A toy robot's wheel is closed from the motor side by this part, which also keeps four steel balls in place. Origin: wheel axis at the joint face; this part lies on +z, the outer half on -z.

- Balls: 10 mm, centres at (±14.5, ±14.5, -7.25), in channels of the outer half that are 10.2 mm wide at the balls' centres and 10.4 mm at the joint; their domed ends leave 0.1 mm of room beyond the balls. They may drop by 0.1 mm at most.
- Outer half: 2 mm web at the joint, with gaps 4.8 mm wide at the middle of each side of its 29.2 mm square opening; the gaps end 16.15 mm from the axis.
- A 28.6 mm square drive plate sits in the opening.
- Tyre: 53.2 mm bore, rim width up to z = 7.25; four 14 mm wide lugs, in line with the middles of the opening's sides, reach in to 26 mm radius, up to z = 1.
- Closed once, by hand, without tools or loose fasteners.
- 20,000 a year.

Hand closing without fasteners means snap hooks, and ABS bends far enough for them. The four tongues are 4.4 mm wide and stand in the wall of the square opening. On their own they would be short and stiff, so 1 mm slits free them down to z = 5.2. That leaves about 7.3 mm from root to barb.

A barb has to bend in by 0.45 mm to pass the web. With a 1.3 mm root the strain is 1.5 × 1.3 × 0.45 / 7.3² = 1.6 percent, acceptable for one closing. The barbs catch 2.1 mm below the joint, with 0.1 mm of play.

Part-round collars rise 3.94 mm into the ball channels. Collars 0.1 mm shorter would stop 0.09 mm short of the balls. The play of the barbs would add to that, and the balls could drop by 0.19 mm, nearly twice what is allowed. So the collars take up that play: pressed home, they lift the balls by less than 0.01 mm, for which the channels have room, and the drop stays just under 0.1 mm.

The rest is a 54.4 mm rim for the tyre, a 2 mm web and ribbed pockets. The mould parts at the joint face. Steel reaches through the web beside each tongue to form its barb, which saves side slides. Beyond each tongue's root, from z = 5.2 on, a plain wall would stand 0.07 mm farther out than the tongue, and this steel would catch under it. So the wall's outer face is set back by 0.1 mm there, and the steel clears it by 0.03 mm.

The model, in FreeCAD:

```python
"""Wheel retainer."""

import math
import FreeCAD as App
import Part
from FreeCAD import Vector

PITCH = 29
GRID = PITCH / 2
BALL = 10
DRAFT = 0.6
SEAT = BALL / 2 + 0.1
LATCH_PLAY = 0.1
WHEEL_W = GRID
TYRE_D = 60.5
RIM_D, OPENING, HUB_WALL = 54.4, 29.2, 1.4
WEB = 2
SPOKE_AT, SPOKE_T = 4.8, 1.3
TONGUE_W, TONGUE_SLIT, TONGUE_ROOT, TONGUE_TIP = 4.4, 1, 5.2, 3.7
KEY_W, KEY_T, KEY_DEPTH = 14, 2, 1.2  # the tyre's lugs
DIAGONAL_T, POCKET_R = 2.4, 0.7
SLOPE = math.tan(math.radians(DRAFT))


def block(x0, x1, y0, y1, z0, z1, slope=SLOPE):
    """A block that narrows from z0 to z1."""
    sections = []
    for z in (z0, z1):
        d = abs(z - z0) * slope
        sections.append(Part.makePolygon([
            Vector(x0 + d, y0 + d, z), Vector(x1 - d, y0 + d, z),
            Vector(x1 - d, y1 - d, z), Vector(x0 + d, y1 - d, z),
            Vector(x0 + d, y0 + d, z)]))
    return Part.makeLoft(sections, True, True)


def four(feature):
    return [feature.rotated(Vector(0, 0, 0), Vector(0, 0, 1), turn) for turn in range(0, 360, 90)]


def pocket_section(centres, radius, z):
    """Outline around the centres of the four corner fillets; the second side follows the rim."""
    sides = []
    for i, start in enumerate(centres):
        end = centres[(i + 1) % 4]
        if i == 1:
            sides.append((start + Vector(start).normalize() * radius, end + Vector(end).normalize() * radius))
        else:
            out = (end - start).cross(Vector(0, 0, 1)).normalize() * radius
            sides.append((start + out, end + out))
    edges = []
    for i, (start, end) in enumerate(sides):
        if i == 1:
            middle = (start + end).normalize() * start.Length
            edges.append(Part.Arc(start, middle, end).toShape())
        else:
            edges.append(Part.LineSegment(start, end).toShape())
        centre = centres[(i + 1) % 4]
        following = sides[(i + 1) % 4][0]
        middle = centre + ((end - centre) + (following - centre)).normalize() * radius
        edges.append(Part.Arc(end, middle, following).toShape())
    wire = Part.Wire(edges)
    wire.translate(Vector(0, 0, z))
    return wire


def pocket(centres):
    """A pocket that narrows from the outer face down to the web."""
    depth = WHEEL_W / 2 - WEB
    return Part.makeLoft([pocket_section(centres, POCKET_R, WHEEL_W / 2),
                          pocket_section(centres, POCKET_R - depth * SLOPE, WEB)], True, True)


def wheel_half():
    """Rim, square opening and ribbed pockets, from the joint outward."""
    height = WHEEL_W / 2
    rim = Part.makeCone(RIM_D / 2, RIM_D / 2 - height * SLOPE, height)
    half = OPENING / 2
    rim = rim.cut(block(-half, half, -half, half, 0, height, -SLOPE))

    # centres of the pockets' corner fillets
    x = OPENING / 2 + HUB_WALL + POCKET_R
    r = RIM_D / 2 - HUB_WALL - POCKET_R
    y = SPOKE_AT - SPOKE_T / 2 - POCKET_R
    middle = pocket([Vector(x, -y, 0), Vector(math.sqrt(r ** 2 - y ** 2), -y, 0),
                     Vector(math.sqrt(r ** 2 - y ** 2), y, 0), Vector(x, y, 0)])
    y = SPOKE_AT + SPOKE_T / 2 + POCKET_R
    off = DIAGONAL_T / 2 + POCKET_R
    along = math.sqrt(r ** 2 - off ** 2)
    side = pocket([Vector(x, y, 0), Vector(math.sqrt(r ** 2 - y ** 2), y, 0),
                   Vector((along + off) / math.sqrt(2), (along - off) / math.sqrt(2), 0),
                   Vector(x, x - off * math.sqrt(2), 0)])
    other = side.mirror(Vector(0, 0, 0), Vector(0, 1, 0))
    rim = rim.cut(four(middle) + four(side) + four(other))

    # rebates for the tyre's lugs
    return rim.cut(tyre_keys(0.1))


def tyre_keys(play):
    width = KEY_W + 2 * play
    key = Part.makeBox(TYRE_D / 2, width, KEY_T / 2, Vector(-TYRE_D / 2, -width / 2, 0))
    return four(key.cut(Part.makeCylinder(RIM_D / 2 - KEY_DEPTH - play, KEY_T / 2)))


def tongue_slits():
    return four(block(OPENING / 2 - 1, OPENING / 2 + HUB_WALL + 1.6, -TONGUE_W / 2 - TONGUE_SLIT, TONGUE_W / 2 + TONGUE_SLIT, 0, TONGUE_ROOT))


inner, outer, catch = OPENING / 2, OPENING / 2 + HUB_WALL, -WEB - LATCH_PLAY
profile = [(inner, 0), (inner + 0.05, -TONGUE_TIP), (outer - 0.1, -TONGUE_TIP), (outer + 0.6, catch - 0.25), (outer + 0.6, catch),
           (outer + 0.05, catch), (outer - 0.05, TONGUE_ROOT + 0.1), (inner + 0.06, TONGUE_ROOT + 0.1)]
tongue = Part.Face(Part.makePolygon([Vector(x, -TONGUE_W, z) for x, z in profile + profile[:1]]))
tongue = tongue.extrude(Vector(0, 2 * TONGUE_W, 0))
tongue = tongue.common(block(0, PITCH, -TONGUE_W / 2, TONGUE_W / 2, TONGUE_ROOT + 0.1, -WHEEL_W))

# collars that keep the balls up in their cups
drop = WHEEL_W / 2 + 0.1 + LATCH_PLAY - math.sqrt(SEAT ** 2 - (SEAT - HUB_WALL) ** 2)  # they take up the play of the barbs
foot = Vector(-GRID, -GRID, -drop)
stop = Part.makeCone(SEAT - drop * SLOPE, SEAT, drop, foot)
stop = stop.cut(Part.makeCone(SEAT - HUB_WALL + drop * SLOPE, SEAT - HUB_WALL, drop, foot))
stop = stop.cut(block(-inner, inner, -inner, inner, 0, -drop, -SLOPE))

part = wheel_half()
part = part.cut(tongue_slits())
# the wall stands back behind each tongue, so that the steel that forms the barb can leave
part = part.cut(four(block(outer - 0.1, outer + 0.5, -TONGUE_W / 2 - 0.5, TONGUE_W / 2 + 0.5, WHEEL_W / 2, TONGUE_ROOT - 0.1)))
part = part.fuse(four(tongue) + four(stop))

result = part.removeSplitter()
Part.show(result)
```
